Design the side panel of a net that catches table tennis balls behind a robot. Balls of 40 mm and 2.7 g arrive at up to 20 m/s; the panel must stop them softly and let the player see through. It folds with the frame.

Work in the panel's own plane, with the origin at the rear end of its lower edge, x to the rear and y up.

- Below, the panel is tied to a rail by two tabs, at x = -27 and -121. The rail is straight as far as x = -246, and then bends away.
- At the rear it is sewn to a corner panel along the line from (0, 0) to (20.5, 417).
- On top it is sewn to the roof, from (20.5, 417) to (-129, 539).
- The front edge is free.

There is one at each side, mirrored: 12,000 a year. Indoors.

Three edges follow from the seams and the rail, so the front edge is the one to choose. I run it straight from the roof's front corner at (-129, 539) down to (-216, 0). The lower edge thus reaches 95 mm beyond the front tab and ends 30 mm before the rail's bend, where the panel would no longer lie flat along the rail. With two tabs alone, nothing ties those last 95 mm down, so the front edge can't be pulled taut: its lower corner hangs loose, and a ball that hits it there can push it aside and escape. I therefore ask the tabs' designer for a third tab on each side, 25 mm wide like the others, at x = -198, where the rail is still straight. It ends 5.5 mm short of the lower corner, so the front edge can be pulled taut. The model below shows no tabs.

The material is polyester mesh, 0.5 mm thick. It gives when a ball hits it, can be seen through, and folds with the frame. A film or a rigid sheet would throw the ball back out.

The panel is a flat piece with four straight sides and no holes. Turned over, it fits the other side, so one steel-rule die serves both. An outline that ends at the seam lines leaves no cloth to sew, so along the rear and the top edge the panel is cut 7 mm beyond them.

CAD program (CadQuery, mm):

```python
"""Net end, as cut. The brief's origin, where the rear seam meets the lower edge, lies here at x = 151, y = 7.4."""

from math import cos, radians, sin
import cadquery as cq

HOPPER_FRONT = -106
HOPPER_REAR = 148
HOPPER_Y = (HOPPER_FRONT + HOPPER_REAR) / 2
TUBE_D = 13
PIVOT_X = 111
PIVOT_Z = 210
RAIL_Y = 142
WING_L = 649
RAIL_IN = RAIL_Y - TUBE_D / 2
OUTER_ROD = (610, 0)
MESH_T = 0.5
TAPE_T = 1
GLUE = 0.02
POLE_X = OUTER_ROD[0]
POLE_Y = HOPPER_Y + RAIL_Y
SIDE_KNEE = 632
CENTRE_KNEE = 671
ARM_ANGLE = 51
ARM_L = 180
CLEVIS_GAP = TUBE_D + 0.6
SIDE_POLE_Y = HOPPER_Y + RAIL_IN + CLEVIS_GAP / 2
NET_OFF = TUBE_D / 2 + GLUE + 2 * TAPE_T
NET_Y = POLE_Y + NET_OFF
NET_HEM_Z = 218
NET_TOE_Y = -65
END_LEAN = 4
NET_CORNER = 20.5
SEAM_ALLOWANCE = 7  # cloth beyond the seam lines at the rear and on top
ARM = cq.Vector(0, -sin(radians(ARM_ANGLE)), cos(radians(ARM_ANGLE)))
CENTRE_TOP = cq.Vector(0, POLE_Y, CENTRE_KNEE)
SIDE_TOP = cq.Vector(PIVOT_X + POLE_X, SIDE_POLE_Y, SIDE_KNEE)
ROOF_UP = ARM.cross(SIDE_TOP - CENTRE_TOP).normalized()
ROOF = cq.Plane(CENTRE_TOP + ROOF_UP * (TUBE_D / 2 + GLUE + TAPE_T), xDir=SIDE_TOP - CENTRE_TOP, normal=ROOF_UP)
END_OUT = cq.Vector(cos(radians(END_LEAN)), 0, sin(radians(END_LEAN)))
END = cq.Plane(cq.Vector(PIVOT_X + WING_L, 0, PIVOT_Z) + END_OUT * NET_OFF, xDir=(0, 1, 0), normal=END_OUT)
BACK = cq.Plane((0, NET_Y, 0), xDir=(-1, 0, 0), normal=(0, 1, 0))


def meeting(*planes):
    """The point that three planes share."""
    (a, b, c), (p, q, r) = [plane.zDir for plane in planes], [plane.zDir.dot(plane.origin) for plane in planes]
    return (b.cross(c) * p + c.cross(a) * q + a.cross(b) * r) * (1 / a.dot(b.cross(c)))


def flat_on(plane, *points):
    return [plane.toLocalCoords(p).toTuple()[:2] for p in points]


def edge_cut(start, end, allowance=0):
    """The plane square to the net end along one edge, moved outward by the allowance."""
    out = (end - start).cross(END_OUT).normalized()
    return cq.Plane(start + out * allowance, normal=out)


HEM = cq.Plane.XY((0, 0, NET_HEM_Z))
EAVES = cq.Plane(CENTRE_TOP + ARM * (ARM_L + 2), xDir=(1, 0, 0), normal=(0, -1, 0))
CORNER_KNEE, CORNER_TIP = meeting(END, BACK, ROOF), meeting(END, ROOF, EAVES)
NET_HEEL, NET_TOE = (meeting(END, HEM, cq.Plane.XZ((0, y, 0))) for y in (NET_Y - NET_CORNER, NET_TOE_Y))
REAR_CUT = edge_cut(NET_HEEL, CORNER_KNEE, SEAM_ALLOWANCE)
TOP_CUT = edge_cut(CORNER_KNEE, CORNER_TIP, SEAM_ALLOWANCE)
FRONT_CUT = edge_cut(CORNER_TIP, NET_TOE)  # the free edge has no allowance
outline = flat_on(
    END,
    meeting(END, HEM, REAR_CUT),
    meeting(END, REAR_CUT, TOP_CUT),
    meeting(END, TOP_CUT, FRONT_CUT),
    NET_TOE,
)

result = cq.Workplane("XY").polyline(outline).close().extrude(MESH_T)
```
